Turn a spindle by hand: 3 N m, with no more than 60 N at the hand. The spindle's axis is 141 mm above the bench, and its end has an M10 thread 17.5 mm deep. A thin M10 nut, 5 mm high, locks this part against the spindle's face. The hand holds a loose plastic grip, 70 mm long and 26 mm across, that turns on this part. The grip's bore is 9.3 mm. It snaps on with barbs that close to 7.6 mm and lie between 3.3 and 5.7 mm from this part's end; they must hold it both ways. Leave at least 30 mm between grip and bench. Oil and damp are usual, and 3,000 a year are needed.

At 60 N, 3 N m needs a throw of at least 50 mm. I take 64 mm, for 47 N, and the grip still passes 64 mm above the bench.

One bent rod does the job. The grip's bore asks for 9 mm, and that is also the pitch diameter of M10, so the thread can be rolled straight onto the rod. S355 bends and rolls well, and zinc protects it. At the thread's root, 47 N × 95 mm gives about 84 MPa.

The thread is 32 mm long: 15 mm in the spindle, 5 mm in the nut and the rest to run the nut back. The first leg is 53 mm to the cross-arm, so the thread ends 9 mm before the 12 mm bend. The last leg is 91 mm, which leaves the grip's whole length on straight rod.

A square groove, 7.2 mm in diameter and 3 mm wide, begins 3 mm from the end and takes the barbs with 0.3 mm to spare on each side. The end's 1 mm chamfer spreads them on the way in.

CAD program (CadQuery, mm):

```python
"""Crank. The threaded end is at the origin; the throw is along +X."""

import cadquery as cq

CHAMFER = 1
M10 = 10
CRANK_D = 9
CRANK_THREAD = 32
CRANK_LEG, CRANK_THROW, CRANK_PIN, CRANK_R = 53, 64, 91, 12
CATCH_D = 7.2
CATCH_W = 3
CATCH_AT = 3

end = -CRANK_LEG - CRANK_PIN
path = (
    cq.Workplane("XZ")
    .moveTo(0, 0)
    .lineTo(0, -CRANK_LEG + CRANK_R)
    .tangentArcPoint((CRANK_R, -CRANK_LEG), relative=False)
    .lineTo(CRANK_THROW - CRANK_R, -CRANK_LEG)
    .tangentArcPoint((CRANK_THROW, -CRANK_LEG - CRANK_R), relative=False)
    .lineTo(CRANK_THROW, end)
)
catch = (
    cq.Workplane("XY", origin=(CRANK_THROW, 0, end + CATCH_AT))
    .circle(M10 / 2)
    .circle(CATCH_D / 2)
    .extrude(CATCH_W)
)
crank = (
    cq.Workplane("XY")
    .circle(CRANK_D / 2)
    .sweep(path)
    .union(cq.Workplane("XY").circle(M10 / 2).extrude(-CRANK_THREAD))
    .faces("<Z or >Z")
    .edges()
    .chamfer(CHAMFER)
    .cut(catch)
)

result = crank
```
